In a fogging robot a float lever shuts off the liquid by pressing a soft pad on the mouth of an upright pipe. Design that pipe.

Heights in mm above the basin's floor, on the pipe's axis:

- A feed valve under the floor sends an M10 × 1.5 thread up to 9.8. This part also clamps the valve to the floor, on a sealing washer 10 × 16 that is 1.2 thick when tight.
- The pad is 10 across. With the lever shut, its free face is at 68.5, and it should be pressed in by about 0.3.
- The lever's two cheeks, 15.2 apart, swing beside the axis down to 62.
- Lower down, two lugs stand 20 apart.
- The overflow is at 65; liquid in the basin must never run back into the feed.
- Feed pressure at the mouth: up to 233 mm of liquid. Flow: at least 2.4 L/h.
- The liquid is disinfectant.
- 1,000 are needed each year.

Disinfectant would attack most metals that are cheap to turn, so the nozzle is PVC rod, turned and tapped M10 at its foot. It serves as the valve's nut. No spanner could tighten a smooth round body on its washer, so the top 8 mm of the 16 mm body is milled to a hexagon 13 mm across flats. Its corners are 15.0 mm across, so the same rod holds it. Before the lever goes in, a deep socket less than 20 mm across outside passes over the neck and between the lugs.

The foot is 16 mm across. It covers the sealing washer and passes between the lugs. The part is 67.6 mm long and stands on 1.2 mm of washer, so its mouth is at 68.8 mm and presses 0.3 mm into the pad. That is also 3.8 mm above the overflow.

A 16 mm body would hit the lever's cheeks, so the top 20 mm is necked to 8 mm. The mouth is coned down to a lip 0.5 mm wide round a 4 mm bore. A narrow lip seals with little force: 233 mm of liquid on a 5 mm circle pushes with only 0.045 N.

The bore is 8.5 mm, the tapping size, for the first 38 mm. That leaves the 4 mm drill only the upper part to go through from the lip.

CAD program (build123d, mm):

```python
"""Nozzle. Stands in the basin as the feed valve's nut; the float's pad shuts its lip. Its foot is at z = 0, which is 1.2 above the basin's floor."""

import math
from build123d import *

seal_fitted = 1.2
basin_z = 385
basin_t = 3
valve_z = 456
nozzle_bore = 4
lever_web = (3.5, 6)
valve_pad, valve_squeeze, nozzle_lip = (10, 3), 0.3, 0.5
nozzle_d, nozzle_neck, nozzle_tap, nozzle_drill = 16, (8, 20), 11, 38
nozzle_hex = (13, 8)  # across flats, and height; for a deep socket over the neck
nozzle_top = valve_z + lever_web[0] - valve_pad[1] + valve_squeeze
nozzle_z = basin_z + basin_t + seal_fitted
nozzle_h = nozzle_top - nozzle_z
solenoid_thread = (10, 14)
PITCH = {3: 0.5, 4: 0.7, 5: 0.8, 6: 1.0, 8: 1.25, 10: 1.5}
ON = (Align.CENTER, Align.CENTER, Align.MIN)
UP = (0, 0, 1)
RIGHT = (1, 0, 0)
FRONT = (0, -1, 0)


def tan(degrees):
    return math.tan(math.radians(degrees))


def outline(plane, points):
    """A sketch through points (u, v), or (u, v, r) where the corner is rounded."""
    with BuildSketch(plane) as sketch:
        with BuildLine():
            Polyline(*[p[:2] for p in points], close=True)
        make_face()
        for u, v, r in (p for p in points if len(p) > 2):
            fillet(sketch.vertices().sort_by_distance((u, v, 0))[0], r)
    return sketch.sketch


def turned(points, at=(0, 0), mode=Mode.ADD):
    """Revolves the profile (r, z) about the upright through at."""
    return revolve(outline(Plane((*at, 0), x_dir=RIGHT, z_dir=FRONT), points), Axis((*at, 0), UP), mode=mode)


def peg(places, d, z0, z1, draft=0, mode=Mode.ADD):
    """Round bosses or holes, d across at z0, that narrow by draft toward z1."""
    d1 = d - 2 * abs(z1 - z0) * tan(draft)
    with Locations(*[(x, y, min(z0, z1)) for x, y in places]):
        if draft:
            Cone(*((d / 2, d1 / 2) if z1 > z0 else (d1 / 2, d / 2)), abs(z1 - z0), align=ON, mode=mode)
        else:
            Cylinder(d / 2, abs(z1 - z0), align=ON, mode=mode)


def bore(places, d, z0, z1, draft=0):
    peg(places, d, z0, z1, draft, Mode.SUBTRACT)


nozzle_side = [(nozzle_d / 2, nozzle_h - nozzle_neck[1]), (nozzle_neck[0] / 2, nozzle_h - nozzle_neck[1]), (nozzle_neck[0] / 2, nozzle_h - 2), (nozzle_bore / 2 + nozzle_lip, nozzle_h)]
nozzle_core = solenoid_thread[0] - PITCH[solenoid_thread[0]]
nozzle_point = nozzle_core / 2 / tan(118 / 2)

with BuildPart() as nozzle:
    turned([(0, 0), (nozzle_d / 2, 0), *nozzle_side, (0, nozzle_h)])
    # the hexagon at the top of the body
    with BuildSketch(Plane.XY.offset(nozzle_h - nozzle_neck[1] - nozzle_hex[1])):
        Circle(nozzle_d)
        RegularPolygon(nozzle_hex[0] / 2, 6, major_radius=False, mode=Mode.SUBTRACT)
    extrude(amount=nozzle_hex[1], mode=Mode.SUBTRACT)
    turned([(0, 0), (nozzle_core / 2, 0), (nozzle_core / 2, nozzle_drill), (0, nozzle_drill + nozzle_point)], mode=Mode.SUBTRACT)
    bore([(0, 0)], solenoid_thread[0], 0, nozzle_tap)
    bore([(0, 0)], nozzle_bore, nozzle_drill, nozzle_h)

result = nozzle.part
```
